The welded frame of a shore cart needs lengthwise rails low down between its corner posts. In the heavier of their two positions, they carry an oil tank with its motor and one post of a cable reel's support.

- Posts: 40 mm square mild steel tube, with 1,420 mm between their facing sides.
- Outer faces of rail and post must be flush, since panels lie on them.
- Loads, from one end: 1.9 kN down at 280 mm and 0.4 kN down at 605 mm. Count on no support between the posts.
- Cross members and a floor plate are welded to it along its length.
- It is used outdoors and rolled over yards.
- 160 a year are needed.

Treat the rail as a beam resting on its two ends. The bending moment peaks under the tank: 1,900 x 280 x 1,140 / 1,420 plus 400 x 815 x 280 / 1,420 gives 491 N m.

A 40 x 40 x 2 mm box tube has a section modulus of 3,470 mm³, so the stress is 141 MPa. S235 yields at 235, which leaves a factor of 1.7 before any help from the members welded to it. The 40 mm size also brings its faces flush with the posts.

A closed tube gives the cross members a flat side to weld to and resists the twist that they put in. The rail is sawn square to 1,420 mm and has no holes: everything that meets it is welded, and an undrilled tube keeps its full section where the moment is highest. It is painted with the frame.

The part in build123d (millimetres):

```python
"""Long rail."""

from build123d import *

CART_L = 1500
TUBE = 40
TUBE_WALL = 2
PANEL_PILOT = 3.9
DOWN = (Align.CENTER, Align.CENTER, Align.MAX)
X = Vector(1, 0, 0)
Y = Vector(0, 1, 0)


def aim(at, way, x=None):
    """A place whose z points along way."""
    way = Vector(way)
    return Plane(Vector(at), x_dir=x or (Y if abs(way.X) > 0.9 else X), z_dir=way).location


def drill(d, places, depth, point=False):
    """Holes below places whose z points out of the face; point: a blind one, with the drill's cone."""
    with Locations(*places):
        Cylinder(d / 2, depth, align=DOWN, mode=Mode.SUBTRACT)
        if point:
            with Locations((0, 0, -depth)):
                Cone(0, d / 2, 0.3 * d, align=DOWN, mode=Mode.SUBTRACT)


def box_tube(w, h, wall, length, d=0, at=()):
    """Hollow section along z, with holes (way, z) through single walls."""
    with BuildPart() as tube:
        with BuildSketch():
            RectangleRounded(w, h, 2 * wall)
            RectangleRounded(w - 2 * wall, h - 2 * wall, wall, mode=Mode.SUBTRACT)
        extrude(amount=length)
        if at:
            drill(d, [aim((way.X * w / 2, way.Y * h / 2, z), way) for way, z in at], wall + 1)
    return tube.part


LONG_L = CART_L - 2 * TUBE
length = LONG_L
at = ()

result = box_tube(TUBE, TUBE, TUBE_WALL, length, PANEL_PILOT, at)
```
